A long hydraulic cylinder lies under the deck of a car lift, pinned at one end, and needs a support near the other that can be fitted from below once the cylinder is in. With the cylinder's axis as datum, the barrel is 95 mm in diameter, the deck is 86 mm above, nothing may hang more than 64 mm below, and a fixed plate offers two M8 threads 61 mm to either side and 70 mm up. The support bears about 500 N of dead weight but none of the pull, and 600 are needed a year.

A flat plate with a U cut into it does the whole job: it goes up round the barrel and is screwed to the fixed plate. I laser it from 5 mm S235, 150 mm wide, and paint it.

The U is 96 mm wide, with a radius of 48 mm, and is open at the top. The barrel's own 95 mm would leave no clearance: 0.1 mm of paint on each edge would make the U 0.2 mm narrower than the barrel, and the plate wouldn't go up round it. At 96 mm the painted U has 0.4 mm to spare on either side. Its bottom lies 47.5 mm below the axis, so the barrel rests there at its right height. Beneath the barrel 14.5 mm of plate remains, and its edge stays 2 mm inside the lower limit. With 500 N in the middle of a 96 mm span that strip sees about 70 MPa.

The arms are 27 mm wide and carry 9 mm holes, which let the plate settle against the barrel before the screws are tightened. The lower corners are rounded to 40 mm, and the top ends 6 mm below the deck.

CAD program (FreeCAD, mm):

```python
"""Cylinder saddle. Cradles the barrel, and stays above the lower limit."""

import FreeCAD as App
import Part
from FreeCAD import Vector

BEAM_Z = 1920
BEAM_H = 140
BEAM_TOP = BEAM_Z + BEAM_H
LOW, HIGH = BEAM_Z + 48, BEAM_Z + 80  # the cylinder's axis lies midway between these levels
END_T = 10
DECK_Z = BEAM_TOP + END_T  # the deck's underside
RIB_H = 32
CYLINDER_Z = (LOW + HIGH) / 2
BARREL_D = 95
SLOT_W = 96  # lets the painted plate go up round the barrel
SADDLE_W = 150
SADDLE_T = 5
SADDLE_PITCH = 122
SIDES = (-1, 1)

SADDLE_SCREWS = [(s * SADDLE_PITCH / 2, DECK_Z - RIB_H / 2 - CYLINDER_Z) for s in SIDES]

z0, z1 = BEAM_Z + 2 - CYLINDER_Z, DECK_Z - 6 - CYLINDER_Z

slot_r = SLOT_W / 2
slot_z = slot_r - BARREL_D / 2
slot_start = Vector(-SADDLE_T, -slot_r, slot_z)
slot_end = Vector(-SADDLE_T, slot_r, slot_z)
slot_arc = Part.Arc(
    slot_start,
    Vector(-SADDLE_T, 0, -BARREL_D / 2),  # its bottom stays at the barrel's underside
    slot_end,
).toShape()
slot_sides = Part.makePolygon([
    slot_end,
    Vector(-SADDLE_T, slot_r, BARREL_D),
    Vector(-SADDLE_T, -slot_r, BARREL_D),
    slot_start,
])
barrel_slot = Part.Face(Part.Wire([slot_arc] + slot_sides.Edges)).extrude(Vector(SADDLE_T, 0, 0))
screw_holes = [
    Part.makeCylinder(9 / 2, SADDLE_T, Vector(-SADDLE_T, y, z), Vector(1, 0, 0))
    for y, z in SADDLE_SCREWS
]

saddle = Part.makeBox(SADDLE_T, SADDLE_W, z1 - z0, Vector(-SADDLE_T, -SADDLE_W / 2, z0))
bottom_corners = [
    e for e in saddle.Edges if e.BoundBox.ZMax < z0 + 1 and e.BoundBox.XLength > 1
]
saddle = saddle.makeFillet(40, bottom_corners)
saddle = saddle.cut(barrel_slot)
for hole in screw_holes:
    saddle = saddle.cut(hole)

result = saddle
Part.show(result)
```
